Three of these gears, spaced evenly round one central gear, drive the crankshafts of a precision gearhead. They must share the load, so each has to stand in the same phase to its crank.
- Central gear: 60 teeth, module 1.25, 20° pressure angle, 8 mm wide; axes 60 mm apart.
- Crankshaft: 18-tooth involute spline, module 0.7, 14 mm outside, with one tooth in line with the throw. Circlips on the shaft leave 7 mm for the gear.
- No play on the shaft; about 0.08 mm between the meshing teeth, with room for growth in hardening.
- 3 N m rated, 15 N m in an emergency stop.
- Runs in grease.
- 3,000 a year.

The 60 mm between axes calls for 96 teeth in all at module 1.25, so this gear has 36. That is twice the spline's 18, and the gear comes out in time whichever way it is pushed on, provided that a tooth lines up with a spline groove. The hobbing arbor is splined to ensure it.

In a stop the tooth force is 15 / 0.0225 = 670 N. On the full 7 mm width that bends a tooth at about 200 MPa, well suited to carburised 16MnCr5. The gear is a plain flat ring with no hub, turned off the bar, broached and hobbed, with its faces ground.

The broached bore grips the spline by 0.01 mm on the tooth thickness and has room at tip and root, so only the flanks fit tightly. The gear's own teeth are thinned by 0.04 mm, half of the play in the mesh.

The part in build123d (millimetres):

```python
"""Crank gear."""

from math import acos, cos, degrees, hypot, radians, sin, tan
from build123d import *

PRESSURE_ANGLE = 20
CRANK_MODULE = 1.25
CRANK_TEETH = 36
SPLINE_MODULE, SPLINE_TEETH, SPLINE_D = 0.7, 18, 14  # crank ends
SPLINE_GRIP = 0.01  # on a tooth's thickness
CRANK_BACKLASH = 0.04
LEAD = 0.5
CRANK_GEAR_W = 7


def polar(r, angle, x=0):
    return (x + r * cos(radians(angle)), r * sin(radians(angle)))


def evenly(count, start=0):
    return [start + 360 * k / count for k in range(count)]


def chamfered(corners):
    """The corners of a section as plain points, each chamfer as two."""
    points = []
    for k, (r, z, *size) in enumerate(corners):
        if not size:
            points.append((r, z))
            continue
        for r1, z1, *_ in (corners[k - 1], corners[(k + 1) % len(corners)]):
            share = size[0] / hypot(r1 - r, z1 - z)
            points.append((r + (r1 - r) * share, z + (z1 - z) * share))
    return points


def half_section(corners, rounds=()):
    """The section to revolve about z; rounds are (r, z, radius)."""
    with BuildSketch(Plane.XZ) as section:
        with BuildLine():
            Polyline(*chamfered(corners), close=True)
        make_face()
        for r, z, radius in rounds:
            fillet(section.vertices().sort_by_distance((r, z, 0))[0], radius)
    return section.sketch


def tip_r(module, teeth):
    return module * (teeth / 2 + 1)


def tooth_flank(module, teeth, thinning, tip, count):
    """One flank of an involute tooth from root to tip, as (radius, degrees from the tooth's middle)."""
    angle = radians(PRESSURE_ANGLE)
    pitch_r = module * teeth / 2
    base_r, root_r = pitch_r * cos(angle), pitch_r - 1.25 * module
    half = 90 / teeth + degrees(tan(angle) - angle - thinning / (2 * pitch_r))
    start = max(base_r, root_r + 0.25 * module)
    flank = []
    for k in range(count + 1):
        r = start + (tip - start) * (k / count) ** 1.5
        roll = acos(base_r / r)
        flank.append((r, half - degrees(tan(roll) - roll)))
    return [(root_r, flank[0][1] + degrees(0.2 * module / root_r)), *flank]


def all_round(tooth, count):
    """The face inside one tooth's line, repeated round z."""
    return Face(Wire([edge.rotate(Axis.Z, turn) for turn in evenly(count) for edge in tooth.edges()]))


def gear_outline(module, teeth, thinning, tip=None):
    """Involute teeth, the first on +x."""
    (root_r, root_angle), *flank = tooth_flank(module, teeth, thinning, tip or tip_r(module, teeth), 2 if teeth > 30 else 4)
    rising, falling = ([polar(r, side * a) for r, a in flank] for side in (-1, 1))
    with BuildLine() as tooth:
        Line(polar(root_r, -root_angle), rising[0])
        for side in (rising, falling):
            for k in range(0, len(side) - 1, 2):
                ThreePointArc(*side[k:k + 3])
        ThreePointArc(rising[-1], (flank[-1][0], 0), falling[-1])
        Line(falling[0], polar(root_r, root_angle))
        CenterArc((0, 0), root_r, root_angle, 360 / teeth - 2 * root_angle)
    return all_round(tooth.line, teeth)


def spline_bore_points():
    """The broach's outline for the crank gears: the crank's spline, tight on the flanks, with room at tip and root."""
    _, *flank = tooth_flank(SPLINE_MODULE, SPLINE_TEETH, SPLINE_GRIP, SPLINE_D / 2 + 0.15, 4)
    return [polar(r, turn + side * a) for turn in evenly(SPLINE_TEETH) for side in (-1, 1) for r, a in flank[::-side]]


CRANK_GEAR_BLANK = [(tip_r(CRANK_MODULE, CRANK_TEETH) + 0.001, 0, LEAD), (tip_r(CRANK_MODULE, CRANK_TEETH) + 0.001, CRANK_GEAR_W, LEAD)]

with BuildPart() as gear:
    with BuildSketch():
        add(gear_outline(CRANK_MODULE, CRANK_TEETH, CRANK_BACKLASH))
        Polygon(*spline_bore_points(), align=None, mode=Mode.SUBTRACT)
    extrude(amount=CRANK_GEAR_W)
    revolve(half_section([(0, 0), *CRANK_GEAR_BLANK, (0, CRANK_GEAR_W)]), Axis.Z, mode=Mode.INTERSECT)

result = gear.part
```
